This is the conductor of an induction motor's rotor. The field has two poles and turns at 3,600 rpm; the rotor should give 2.1 N m at about 3,400.

It fills a laminated steel core, 75 mm long, whose outside is ground to 59.4 mm once the conductor is in. The core has 18 closed slots, evenly spaced, 8.5 mm radially by 4.2 mm wide with round ends, centred 24.5 mm from the axis. From bottom to top they twist 15° anticlockwise, seen from above. All bars must be joined at both ends of the core.

Beyond the core the shaft is 25 mm thick below and 22 mm above. The next fixed parts are 31.9 mm below the core and 24 mm above it, and the whole rotor has to pass through a 60 mm stator bore. It must be possible to add balancing weight at either end. The motor is enclosed and warm, and some condensate forms in it. Yearly need: 3,000.

The slots are closed and twisted, so no straight bar can be pushed in. The cage is pressure die cast into the core instead, which makes bars and end rings one piece without joints.

With two poles and 18 bars, a ring carries 1/(2 sin 10°) = 2.9 times the current of one bar. A bar has 32 mm². The rings are 15.2 mm wide at the core and 6 mm thick, about 89 mm² or 2.8 bars, so both work at nearly the same current density.

The rings are 58.4 mm across, 0.5 mm a side inside the ground core, and the wheel misses them. Their 28 mm bore clears the shaft's collar by 1.5 mm. Draft is 3°.

Nine pips on each ring, 4 mm across and 5 mm high, take riveted balancing washers; three of them serve as gates. The metal is 99.7% pure aluminium, because A380, the common die-casting alloy, misses the speed. A380 has 23% of copper's conductivity, pure aluminium about 60%. With 0.6 T in the air gap, 2.1 N m takes a peak of 175 A in each bar. At 100 °C a bar with its share of the rings has 0.32 milliohm in A380, which needs 0.055 V; at standstill the field would induce 0.50 V. That is 11% slip, or about 3,200 rpm, 200 too few.

In pure aluminium the same shape has 0.14 milliohm, which needs 0.025 V. That is 5% slip, or about 3,420 rpm, and the pips rivet with less risk of cracks. The speed at full load is still to be tested.

The model, in CadQuery:

```python
"""Rotor cage, die cast in 99.7% pure aluminium: A380 conducts too badly for the speed."""

import math
import cadquery as cq

PIN_DRAFT = 3
CORE_L = 75
BARS, BAR_R, BAR_L, BAR_W, SKEW = 18, 24.5, 8.5, 4.2, 15
RING_IN, RING_OUT, RING_H = 14, 29.2, 6
PIPS, PIP_D, PIP_H = 9, 4, 5  # balancing washers are riveted on these


def tan(angle):
    return math.tan(math.radians(angle))


def rotor_bars():
    return (
        cq.Workplane("XY")
        .polarArray(BAR_R, 0, 360, BARS)
        .slot2D(BAR_L, BAR_W)
        .twistExtrude(CORE_L, SKEW)
    )


def end_ring():
    lean = RING_H * tan(PIN_DRAFT)
    ring = (
        cq.Workplane("XZ")
        .polyline([(RING_IN, 0), (RING_OUT, 0), (RING_OUT - lean, RING_H), (RING_IN + lean, RING_H)])
        .close()
        .revolve(360, (0, 0, 0), (0, 1, 0))
        .faces(">Z")
        .edges()
        .fillet(1)
    )
    pips = (
        cq.Workplane("XY", origin=(0, 0, RING_H))
        .polarArray((RING_IN + RING_OUT) / 2, 0, 360, PIPS)
        .circle(PIP_D / 2)
        .extrude(PIP_H, taper=PIN_DRAFT)
    )
    return ring.union(pips)


ring = end_ring()
cage = (
    rotor_bars()
    .union(ring.rotate((0, 0, 0), (1, 0, 0), 180))
    .union(ring.translate((0, 0, CORE_L)))
)

result = cage
```
